Please design the rim that joins everything that turns in a hub motor wheel. z = 0 is the wheel's middle.

Inside sits a steel ring, 113.08 mm across, from z = -14 to 14.8; it is fitted with the rim hot and must stop at z = -14. A fine straight knurl round it, from z = 3 to 13, carries the torque into the rim when the warm rim lets go. A cover closes each side. Its spigot is 112.96 mm across and reaches from z = 19.5 in to 15, with an O-ring at 17.5 and a 0.5 mm chamfer round its inner end. Its 130.6 mm flange lies between z = 19.5 and 22.5, held by six M4 x 10 countersunk screws on a 120 mm circle. Outside, a solid tyre is moulded on, 170 mm over the tread and 45 mm wide.

The rim passes 590 N of weight, 295 N sideways and 16 N m. The air gap inside is only 0.5 mm, so ring and covers must share one centre. Mass counts. Volume: 20,000 a year.

One 113 mm bore runs right through and takes the ring and both spigots, so one turning operation sets their common centre. A ridge 0.5 mm high at z = -14 stops the ring. Short ramps at both mouths let the O-rings in uncut.

At this volume the rim is die-cast in A380, with two slides for the tyre's seat. Between bore and seat the metal would be 10 mm thick, which is heavy and casts badly. Twelve pockets from each face, 11 mm deep, leave walls of about 3 mm toward the bore and the seat. A channel 6 mm deep round the seat thins the middle to 4 mm and gives the rubber a hold.

Lips of 139 mm diameter keep the tyre in place and stand round the covers' flanges with 0.2 mm of play. The screws reach 7 mm into the metal, 1.75 times their diameter, in threads tapped 8.5 mm deep.

The model, in build123d:

```python
"""Rim."""

from math import radians, tan
from build123d import *

HALF_WIDTH = 22.5
LIP_R, RECESS_R = 69.5, 65.5
WELL_R, WELL_Z, LIP_Z = 66.5, 16.5, 17.5  # the tyre's seat
RIM_BORE_R, JOINT_Z = 56.5, 19.5  # one H7 bore takes the flux ring and both spigots
ORING_RAMP = (0.4, 1.1)  # 20 degrees into the bore, ISO 3601-2
RIDGE_HIGH = 0.5  # stops the flux ring
CHANNEL_R, CHANNEL_Z = 60.5, 4.5  # the tyre fills a channel round the seat's middle
POCKET_R, POCKET_W, POCKET_FROM, POCKET_ARC, POCKET_FLOOR = 61.6, 4.6, 6.3, 20.5, 8.5
SCREWS = 6
SCREW_R = 60
SCREW_D = 4
SCREW_TAP_DEPTH, SCREW_DRILL_D, SCREW_DRILL_DEPTH = 8.5, 3.3, 11
SHEET, SHEETS = 0.5, 56
STACK_Z = SHEET * SHEETS / 2
UP = (Align.CENTER, Align.CENTER, Align.MIN)


def outline(corners, plane=Plane.XY):
    """A face through corners (x, y), or (x, y, radius) where one is rounded."""
    with BuildSketch(plane) as sketch:
        Polygon(*[c[:2] for c in corners], align=None)
        for x, y, radius in (c for c in corners if len(c) == 3):
            fillet(sketch.vertices().sort_by_distance((x, y, 0))[0], radius)
    return sketch.sketch


def section(corners):
    """Half the section of a round piece, in (r, z)."""
    return outline(corners, Plane.XZ)


def both_sides(corners):
    return corners + [(c[0], -c[1], *c[2:]) for c in reversed(corners)]


def drilled(d, depth, point=118):
    """A drill's hole from z = 0 down."""
    return [(0, 0), (d / 2, 0), (d / 2, -depth), (0, -depth - d / 2 / tan(radians(point / 2)))]


RIM_SIDE = [(RIM_BORE_R, JOINT_Z - ORING_RAMP[1]), (RIM_BORE_R + ORING_RAMP[0], JOINT_Z), (RECESS_R, JOINT_Z), (RECESS_R, HALF_WIDTH),
            (LIP_R - 0.8, HALF_WIDTH), (LIP_R, HALF_WIDTH - 0.8), (LIP_R, LIP_Z)]
RIM_SEAT = [(WELL_R, WELL_Z, 1), (WELL_R, CHANNEL_Z + 0.8, 0.8), (CHANNEL_R, CHANNEL_Z, 1.5)]
RIM_RIDGE = [(RIM_BORE_R, -STACK_Z - 1.4), (RIM_BORE_R - RIDGE_HIGH, -STACK_Z - 0.3), (RIM_BORE_R - RIDGE_HIGH, -STACK_Z), (RIM_BORE_R, -STACK_Z)]


def rim_pockets(top=JOINT_Z):
    """Two cored pockets between each pair of screw bosses, from both faces."""
    draft = 3
    with BuildSketch(Plane.XY.offset(top)) as mouth:
        SlotArc(Edge.make_circle(POCKET_R, start_angle=0, end_angle=POCKET_ARC), POCKET_W + 2 * (top - JOINT_Z) * tan(radians(draft)))
    with BuildPart() as pocket:
        extrude(mouth.sketch, POCKET_FLOOR - top, taper=draft)
        fillet(pocket.faces().sort_by(Axis.Z)[0].edges(), 1)
    starts = [k * 360 / SCREWS + a for k in range(SCREWS) for a in (POCKET_FROM, 360 / SCREWS - POCKET_FROM - POCKET_ARC)]
    return [Rot(flip, 0, 0) * Rot(0, 0, a) * pocket.part for a in starts for flip in (0, 180)]


pockets = rim_pockets()
with BuildPart() as tapped:
    revolve(section(drilled(SCREW_DRILL_D, SCREW_DRILL_DEPTH, 140)), Axis.Z)
    with Locations((0, 0, -SCREW_TAP_DEPTH)):
        Cylinder(SCREW_D / 2, SCREW_TAP_DEPTH, align=UP)
with BuildPart() as rim:
    revolve(section(both_sides(RIM_SIDE + RIM_SEAT) + RIM_RIDGE), Axis.Z)
    add(pockets, mode=Mode.SUBTRACT)
    with Locations(Plane.XY.offset(JOINT_Z), Plane.XY.reverse().offset(JOINT_Z)), PolarLocations(SCREW_R, SCREWS):
        add(tapped.part, mode=Mode.SUBTRACT)

result = rim.part
```
